- Carries a table top's panel and passes its load to the legs. Eight stand 45° apart; four of them lie over legs.
- Datum: the table's axis and the spoke's underside.
- The inner end meets a ring 270 mm in outside diameter.
- Beyond the outer end must fit a 12 mm wide ring and a 4 mm rain slot, before the rim's inner wall at 375 mm radius.
- A plate 6 mm thick lies under four of them. An M6 screw rises through it on the spoke's centreline at 352.5 mm radius, to 3.4 mm above the datum.
- A 6 mm wide bead of adhesive lies on top.
- Loads: 16 N m of bending, and 42.5 N m of twist from a knocked leg.
- Outdoors; hollows must vent and drain.
- 80,000 a year.

Twist decides the section. A closed mild steel tube, 12 x 20 x 1.5 mm, sees 42,500 / (2 x 194 x 1.5) = 73 MPa of shear; an open channel of that outline would see over 1,000. Bending of 16 N m adds about 39 MPa. The 12 mm top face leaves room either side of the bead.

The length is what remains between the rings: 375 - 4 - 12 - 135 = 224 mm. Both ends are sawn square, since over 12 mm the rings curve away by little more than 0.1 mm.

Two holes go through the lower wall only. A 7.5 mm one, 217.5 mm from the inner end, clears the screw's tip. A 4 mm one, 20 mm from that end, vents the tube. Drilling both in all eight keeps one piece for every place, and the free spokes drain through both.

The model, in CadQuery:

```python
"""Spoke, along +x from its inner end, which lies 135 mm from the table's axis; its underside is at z = 0."""

from math import radians, tan
import cadquery as cq

HEIGHT = 362
TUBE_CORNER = 0.3  # inside; stock tube has round corners
PANEL_T = 1.2
PANEL_DROP = 1.5  # below the top of the rim
BED_T = 2
BAR_W, BAR_H = 12, 20  # tube of ledge ring, centre ring and spokes
BAR_WALL = 1.5  # a knock at a foot twists the spoke
CENTRE_D = 270
SPOKE_L = 224  # leaves an open slot of 4 between ledge ring and rim, which rain falls through and the coat reaches into
VENT_D = 4
SPOKE_VENT = 20  # from the spoke's inner end
RELIEF_D = 7.5  # in the spoke's lower wall only: takes the outer screw's tip, and drains
FOOT_CIRCLE = 762
LEAN = 11
LEG_PLATE_T, MOUNT_T = 4, 6  # the M6 threads are one diameter long
OUTER_HOLE = 33  # a key's long arm clears the leaning leg, and the mounting plate's nose laps the ledge ring
DOME_R = 11
SPOKE_START = CENTRE_D / 2
PANEL_Z = HEIGHT - PANEL_DROP - PANEL_T
FRAME_Z = PANEL_Z - BED_T - BAR_H
LEG_Z = FRAME_Z - MOUNT_T - LEG_PLATE_T
LEG_R = FOOT_CIRCLE / 2 - (LEG_Z - DOME_R) * tan(radians(LEAN))
RELIEF_X = LEG_R + OUTER_HOLE - SPOKE_START
SPOKE_HOLES = [(SPOKE_VENT, VENT_D), (RELIEF_X, RELIEF_D)]


def rounded_bar(width, height, corner):
    return (
        cq.Workplane("YZ", origin=(0, 0, BAR_H / 2))
        .rect(width, height)
        .extrude(SPOKE_L)
        .edges("|X")
        .fillet(corner)
    )


spoke = rounded_bar(BAR_W, BAR_H, TUBE_CORNER + BAR_WALL).cut(
    rounded_bar(BAR_W - 2 * BAR_WALL, BAR_H - 2 * BAR_WALL, TUBE_CORNER)
)
for x, d in SPOKE_HOLES:
    spoke = spoke.cut(cq.Workplane("XY").center(x, 0).circle(d / 2).extrude(BAR_H / 2))

result = spoke
```
